Design the lid for a sensor's electronics cup: IP65, acid vapour outside, opened only by our service bench. It also clamps a square end plate.

Take the cup's rim as zero. The cup has a 27 mm bore down to 3.5 mm, with a 0.8 mm lead-in, then an M24 × 1.5 thread down to 13 mm. A cable entry breaks through the wall from 8.5 mm down, and wiring lies below 11 mm. The seal is a 24 × 2 mm O-ring, to be squeezed by 10 to 30% regardless of torque. The end plate's lip lies on the rim, 1.5 mm thick with a square-edged 27.2 mm bore. Above it is a recess 31 mm wide and 2 mm deep, and nothing may stand out of that. Tightening torque is 1 Nm. Yearly need: 4,000.

To keep the seal independent of torque, I squeeze it radially. The O-ring sits on a plain 24 mm shank inside the 27 mm bore, so 2 mm of cord fills a 1.5 mm gap: 25%. A 26.8 mm shoulder above it keeps it in place.

On its way in, the O-ring is 28 mm across and meets the end plate's lip before the cup's lead-in. A 27.2 mm bore would catch it by 0.4 mm all round, and the lip's square edge could nick it. The lower edge could do the same when the bench takes the lid out, so a chamfer on top isn't enough. I therefore ask the end plate's designer to open that bore to a plain 28.4 mm. The O-ring then passes with 0.2 mm to spare all round, and the lid's head still has a seat 1.05 mm wide on the lip.

The head is 30.5 mm across and 2 mm thick. It bottoms on the end plate's lip and lies flush. The thread runs for 5 mm and ends where the cable entry opens; the skirt stops 9.5 mm below the rim, above the wiring.

I mould it in PP, which resists the vapour. The mould's jaws form only the thread, so no parting line crosses the O-ring's seat. The inside is hollowed to leave a 3.5 mm face and a skirt of 2.5 to 3 mm.

With no edge to grip, it is turned by a pin spanner in two 3 mm holes, 13 mm apart. They are 2.5 mm deep and leave 1 mm, so the lid stays closed.

The model, in build123d:

```python
"""Cap. M24 x 1.5, tightened to 1 Nm with its head on the end plate's lip; the origin is the middle of its face."""

from build123d import *

BREAK = 0.5
RIM_Y = 84.5
END_Y = 88
CAP_D = 30.5
PLAY = 0.2
CAP_T = 2
CAP_L = 13
CAP_THREAD = 24
CAP_WALL = 3.5
SEAL_BORE = 27
LEAD_IN = 0.8
KEY_D, KEY_DEPTH, KEY_SPAN = 3, 2.5, 13  # holes for a pin spanner


def turned(points, axis=Axis.Z, mode=Mode.ADD):
    """Revolves an outline of (radius, place along the axis) into the part that is being built."""
    with BuildSketch(Plane.XZ if axis == Axis.Z else Plane.XY) as outline:
        Polygon(*points, align=None)
    revolve(outline.sketch, axis, mode=mode)


shank, pilot, step = CAP_THREAD / 2, (SEAL_BORE - PLAY) / 2, RIM_Y - LEAD_IN - END_Y
with BuildPart() as cap:
    turned([(0, 0), (CAP_D / 2, 0), (CAP_D / 2, -CAP_T), (pilot, -CAP_T), (pilot, step), (shank, step),
            (shank, 1 - CAP_L), (shank - 1, -CAP_L), (shank - CAP_WALL + 1, -CAP_L),
            (shank - CAP_WALL + BREAK, -CAP_WALL), (0, -CAP_WALL)])
    fillet(cap.edges().filter_by(GeomType.CIRCLE).sort_by(SortBy.RADIUS)[0], 1)
    with GridLocations(0, KEY_SPAN, 1, 2):
        Hole(KEY_D / 2, KEY_DEPTH)

result = cap.part
```
